A panel that covers the right part of a trolley's far end, beside the battery's own door. Positions are from the trolley's middle and from the floor.

- The frame behind it has five M8 threads: at 560 mm across, 80 and 320 mm high; at 760 mm, 80 high; at 960 mm, 80 and 385 high. They sit in welded posts and a rail, and may be 1 mm off.
- The battery's door ends at 529 mm. The frame's flat face ends at 1,006 mm.
- The edge beam's lower side is at 430 mm. At least 40 mm must stay free above the floor.
- A towing sling passes from 505 to 665 mm across, between 360 and 430 mm high, with the panel in place.
- One person takes it off for service.
- Knocks and dust, no other load.
- Needed: 60 a year.

The panel keeps dust and feet out and carries nothing, so it is flat S235 sheet, 3 mm thick, laser-cut and painted. At 469 x 380 mm it weighs about 4 kg, which one person handles easily.

It begins at 531 mm, leaving a seam of 2 mm to the battery's door, and ends at 1,000 mm, short of where the frame's face bends away. It hangs from 430 mm down to 50 mm above the floor.

The upper inner corner is cut away to 680 mm across and 70 mm down. The sling then passes without the panel being touched, and its 665 mm limit keeps 15 mm of room.

Five holes of 10 mm take the M8 screws. The 2 mm of play covers posts that the welding has moved. Outer corners are rounded by 2 mm for the hands.

The part in FreeCAD (millimetres):

```python
"""Tail door."""

import FreeCAD as App
import Part
from FreeCAD import Vector

WIDTH = 2200
HEIGHT = 650
CLEARANCE = 50
SIDE_X = WIDTH / 2
DECK_T = 20
CHANNEL_H = 200
UNDER_DECK = HEIGHT - DECK_T
EDGE_Z = UNDER_DECK - CHANNEL_H
CORNER_LEG = 160
END_BEAM_L = WIDTH - 2 * CORNER_LEG
SKIRT_T, SKIRT_INSET, SEAM = 3, 100, 2
SKIRT_H = EDGE_Z - CLEARANCE
SKIRT_HOLE = 10
SCREW_LOW, SCREW_HIGH, SCREW_AT_SEAM, SCREW_AT_CORNER = 80, 385, 30, 140
DOOR_NOTCH = (190, 70)
POST_W = 100
GIRDER_X = 585
GIRDER_W = 210
GIRDER_IN = GIRDER_X - GIRDER_W / 2
TAIL_POST_X = GIRDER_IN + POST_W / 2
TAIL_SCREWS_Z = (SCREW_LOW, 320)
TAIL_RAIL_L = END_BEAM_L / 2 - GIRDER_IN - POST_W
TAIL_RAIL_X = (END_BEAM_L - TAIL_RAIL_L) / 2


def skirt(start, end, screws, *notches):
    """A yellow panel."""
    bottom = -SKIRT_T / 2
    part = Part.makeBox(end - start, SKIRT_H, SKIRT_T, Vector(start, CLEARANCE, bottom))
    for x, (width, height) in notches:
        corner = Vector(x - width / 2, EDGE_Z - height, bottom - 1)
        part = part.cut(Part.makeBox(width, height + 1, SKIRT_T + 2, corner))
    corners = [e for e in part.Edges if e.BoundBox.ZLength > SKIRT_T / 2]
    part = part.makeFillet(2, corners)
    holes = [Part.makeCylinder(SKIRT_HOLE / 2, SKIRT_T + 2, Vector(x, y, bottom - 1)) for x, y in screws]
    return part.cut(holes)


def panel_screws(first, middle, last, first_high=SCREW_HIGH):
    return [(first, SCREW_LOW), (first, first_high), (middle, SCREW_LOW), (last, SCREW_LOW), (last, SCREW_HIGH)]


TAIL_SCREWS = panel_screws(TAIL_POST_X + SCREW_AT_SEAM, TAIL_RAIL_X, SIDE_X - SCREW_AT_CORNER, TAIL_SCREWS_Z[1])


def make_tail_door():
    """At the far end"""
    return skirt(TAIL_POST_X + SEAM / 2, SIDE_X - SKIRT_INSET, TAIL_SCREWS, (GIRDER_X, DOOR_NOTCH))


result = make_tail_door()
Part.show(result)
```
